One chip on a network processor card links the processor's bus to the slower devices and gives off 2 W. It is soldered flat to the board in a space 29 mm square, and a round copper heat spreader, 15 mm across and 0.2 mm thick, is glued to its top. Air at up to 44 °C passes over it at about 2.5 m/s. The card is made 3,000 times a year.

Two watts in moving air need no finned sink, so a flat plastic package with room for the spreader is enough. I choose a bought ball-grid type, 21 mm square, which leaves 4 mm free on each side for tracks and inspection.

The substrate is 0.8 mm thick. The moulded cap on it is 19.5 mm square and brings the height to 1.8 mm, so the chip hardly disturbs the air. The cap's corners are cut by 1.5 mm, and a rim of 0.75 mm of substrate stays bare round it. Its flat top takes the 15 mm spreader with more than 2 mm to spare on every side.

The model, in CadQuery:

```python
"""Bus bridge."""

import cadquery as cq

BRIDGE_W = 21
BRIDGE_H = 1.8

bridge = (
    cq.Workplane("XY")
    .rect(BRIDGE_W - 1.5, BRIDGE_W - 1.5)
    .extrude(BRIDGE_H)
    .edges("|Z")
    .chamfer(1.5)
)
base = cq.Workplane("XY").rect(BRIDGE_W, BRIDGE_W).extrude(BRIDGE_H - 1)

result = bridge.union(base)
```
